Between the flat top of a drone's landing leg and its rounded belly there is a wedge-shaped gap that has to be filled, so that a hard landing doesn't dent the 1 mm plastic skin. From a datum on the leg's top face, midway between its two M4 screws at 24 mm either side, the belly lies 3.4 mm above in the middle and 5.6 mm above at 34 mm out, and it rises a further 1 mm over the last 15 mm towards the tail. The leg is 30 mm wide and flat to 45 mm either side; it can push up with 350 N. The piece is outdoors, and 300 are needed a year.

The gap tapers in two directions, so a flat pad would touch only at the middle of its front edge. I sinter the saddle in PA12: its underside is flat for the leg and its top is the belly's own surface, with 0.05 mm left for adhesive. At 300 a year this avoids a mould for one odd shape.

It is 68 mm long and as wide as the leg, 30 mm. Its thickness follows the gap, from just under 3 mm at the front middle to nearly 7 mm at the rear outer corners.

When the feet are pushed up, the leg bears hardest near the saddle's outer ends. Those stay solid, with 4.5 mm holes for the two screws. A window of 32 x 20 mm between the screws saves material, and the outer corners are rounded by 5 mm.

CAD program (CadQuery, mm):

```python
"""Rear leg saddle, drawn in the drone's frame: the datum on the leg's top face is at (0, -298, 128.5), y points forward and z up."""

import math
import cadquery as cq

AXIS_Z = 235  # height of the hull's widest line
GLUE = 0.1  # bond line
DRAFT = 2  # toward the parting of the shells
CLEAR = {2: 2.4, 3: 3.4, 4: 4.5, 5: 5.5}  # clearance holes, ISO 273 medium
POD_ROWS = [(370, 7, 228, 242, 2, 2), (365, 17, 219, 249, 2, 2), (350, 33, 203, 260, 2.1, 2.1), (320, 51, 184, 272, 2.2, 2.3),
            (280, 65, 167, 283, 2.3, 2.6), (220, 79, 150, 293, 2.5, 3), (150, 88, 138, 301, 2.9, 3.4), (75, 92, 132, 306, 3.5, 3.6),
            (0, 93, 130, 308, 4.3, 3.6), (-100, 93, 130, 309, 5, 3.6), (-220, 91, 130, 307, 5, 3.6), (-300, 86, 132, 303, 4.6, 3.6),
            (-380, 75, 145, 297, 4.4, 3.2), (-450, 62, 165, 290, 3.8, 2.6), (-515, 47, 186, 280, 2.6, 2.2), (-560, 35, 200, 270, 2, 2)]
POD_STATIONS = [370, 367, 362, 355, 345, 332, 315, 295, 270, 240, 205, *range(165, -241, -45), -280, -320, -360, -400, -440, -475, -505, -535, -560]
LEG_Y = (75, -298)
LEG_Z = 128.5
LEG_WIDTH = 30
LEG_SCREW_X = 24
SADDLE_X = 34


def tan(degrees):
    return math.tan(math.radians(degrees))


def between(rows, at):
    """The row at a station, on curves that pass through the given rows and never overshoot them."""
    rows = sorted(rows)
    k = min(max(sum(r[0] <= at for r in rows) - 1, 0), len(rows) - 2)

    def rate(i):
        return [(v - u) / (rows[i + 1][0] - rows[i][0]) for u, v in zip(rows[i], rows[i + 1])]

    def slope(i):
        if i in (0, len(rows) - 1):
            return rate(min(i, len(rows) - 2))
        g, h = rows[i][0] - rows[i - 1][0], rows[i + 1][0] - rows[i][0]
        return [3 * (g + h) / ((2 * h + g) / p + (h + 2 * g) / q) if p * q > 0 else 0 for p, q in zip(rate(i - 1), rate(i))]

    step = rows[k + 1][0] - rows[k][0]
    t = (at - rows[k][0]) / step
    return [(1 + 2 * t) * (1 - t) ** 2 * a + t * (1 - t) ** 2 * step * p + t * t * (3 - 2 * t) * b + t * t * (t - 1) * step * q
            for a, b, p, q in zip(rows[k], rows[k + 1], slope(k), slope(k + 1))]


def hull_point(y, turn):
    _, wide, belly, back, above, below = between(POD_ROWS, y)
    c, s = math.cos(turn), math.sin(turn)
    high, n = (back - AXIS_Z, above) if s > 0 else (AXIS_Z - belly, below)
    reach = (abs(c) ** n + abs(s) ** n) ** (-1 / n)
    u, v = reach * c, reach * s
    return cq.Vector(u * wide, y, AXIS_Z + v * (high - tan(DRAFT) * wide * abs(u)))


def hull_points(y, inset=0, count=32):
    """Round the hull at y, inset square to its surface."""
    points = []
    for k in range(count):
        turn = math.pi * (1 + 2 * k / count)
        along = hull_point(y + 0.2, turn) - hull_point(y - 0.2, turn)
        normal = along.cross(hull_point(y, turn + 0.01) - hull_point(y, turn - 0.01)).normalized()
        points.append(hull_point(y, turn) - cq.Vector(normal.x, 0, normal.z) * (inset / (1 - normal.y ** 2)))
    return points


def hull_ring(y, inset=0):
    points = hull_points(y, inset)
    return cq.Wire.assembleEdges([cq.Edge.makeSpline(points, periodic=True, parameters=list(range(len(points) + 1)))])


def pod_body(inset=0):
    return cq.Solid.makeLoft([hull_ring(y, inset) for y in POD_STATIONS])


y = LEG_Y[1]

window = (
    cq.Workplane("XY", origin=(0, y, LEG_Z))
    .rect(LEG_SCREW_X + 8, LEG_WIDTH - 10)
    .extrude(20)
    .edges("|Z")
    .fillet(4)
)

saddle = (
    cq.Workplane("XY", origin=(0, y, LEG_Z))
    .rect(2 * SADDLE_X, LEG_WIDTH)
    .extrude(20)
    .edges("|Z")
    .fillet(5)
    .cut(window)
    .pushPoints([(-LEG_SCREW_X, 0), (LEG_SCREW_X, 0)])
    .circle(CLEAR[4] / 2)
    .cutBlind(20)
    .cut(cq.Workplane(obj=pod_body(-GLUE / 2)))
)

result = saddle
```
